The ceiling carriage of an X-ray stand needs a cover underneath, in two halves; this is the one on the operator's side. Datum: the swivel axis and the underside of the carriage's seat plate, z up, y away from the operator. The other half starts at y 0.5.

A neck 212 mm across comes down on the axis and turns. Round it a gear, 368 mm across, reaches down to z −72. Below, a turning housing has its top at z −88; more than 355 mm from the axis it lies at least 25 mm lower. The carriage's side plate spans x ±380 at y −500 to −520, down to z −41. The rail beyond it, y −523 to −583, has its underside at z 61, with screw heads under it down to z 53, and must be hidden from below.

Fixing points, M6: x ±265, y −255 at z 0; x ±270, y −450 at z 20.

It has to come off without dismantling the stand. Hospital room, wiped clean. Thirty a year.

Between the gear at −72 and the turning housing at −88 there are 16 mm for a cover. A floor 4 mm thick from −80 to −84 leaves 8 mm above and 4 mm below.

Vacuum-formed ABS suits a tray 820 mm wide and 690 mm long at this volume, since the tool is cheap. It asks for 3° of draft and generous radii: 30 mm round the floor and 60 mm at the corners, which are also easy to wipe. After forming, the rim and the joint are routed.

The joint runs through the swivel axis, so each half has half of a 220 mm hole and draws off sideways from the neck with 4 mm to spare. The outer wall stands at y −690, past the rail, and its rim stops about 14 mm under the rail, and 6.5 mm under the rail's screw heads, so that the carriage can travel.

Four 6.6 mm holes take M6 screws with large washers, into spacers 80 and 100 mm long. Their button heads reach z −89, below the housing's top, but they sit 368 mm or more from the axis, where the housing lies lower.

CAD program (CadQuery, mm):

```python
"""Carriage cover near. Drawn upside down, with its floor on top: y is the brief's, x is reversed, and z counts downward from the brief's z 47."""

import math
import cadquery as cq

DRAFT, SKIRT = 3, 6
SEAM = 1
CLEAR = {3: 3.4, 4: 4.5, 5: 5.5, 6: 6.6, 8: 9, 10: 11, 12: 13.5, 16: 17.5}
HUB_FLANGE = 212
CARRIAGE_BEAM_X = 270
CARRIAGE_COVER_HALF, CARRIAGE_COVER_Y, CARRIAGE_COVER_Z, CARRIAGE_WALL = 410, (-690, 1060), (2727, 2858), 4
SEAT_POSTS = [(-265, -255), (265, -255)]
BEAM_POSTS = [(-CARRIAGE_BEAM_X, -450), (CARRIAGE_BEAM_X, -450)]

deep = CARRIAGE_COVER_Z[1] - CARRIAGE_COVER_Z[0]


def outline(inset, z):
    """The cover's outline moved inward, its radii following."""
    low, high = CARRIAGE_COVER_Y
    return (
        cq.Sketch()
        .rect(2 * (CARRIAGE_COVER_HALF - inset), high - low - 2 * inset)
        .vertices()
        .fillet(60 - inset)
        .moved(cq.Location((0, (low + high) / 2, z)))
    )


def carriage_cover_form(wall):
    """The outside of a formed cover, or with wall the room in it: open toward -z, drafted, rounded at the crown."""
    lean = math.tan(math.radians(DRAFT))
    sections = [outline(wall + z * lean, z) for z in (-SKIRT, deep - wall)]
    return (
        cq.Workplane("XY")
        .placeSketch(*sections)
        .loft(ruled=True)
        .faces(">Z")
        .edges()
        .fillet(30 - wall)
    )


# the near half, trimmed at its rim and at the seam
near = cq.Workplane("XY").box(
    2 * CARRIAGE_COVER_HALF, -CARRIAGE_COVER_Y[0], deep, centered=(True, False, False)
).translate((0, CARRIAGE_COVER_Y[0] - SEAM / 2, SEAM / 2))

holes = (
    cq.Workplane("XY", origin=(0, 0, deep))
    .circle((HUB_FLANGE + 8) / 2)
    .pushPoints(SEAT_POSTS + BEAM_POSTS)
    .circle(CLEAR[6] / 2)
    .extrude(-CARRIAGE_WALL)
)

cover = (
    carriage_cover_form(0)
    .cut(carriage_cover_form(CARRIAGE_WALL))
    .intersect(near)
    .cut(holes)
)

result = cover
```
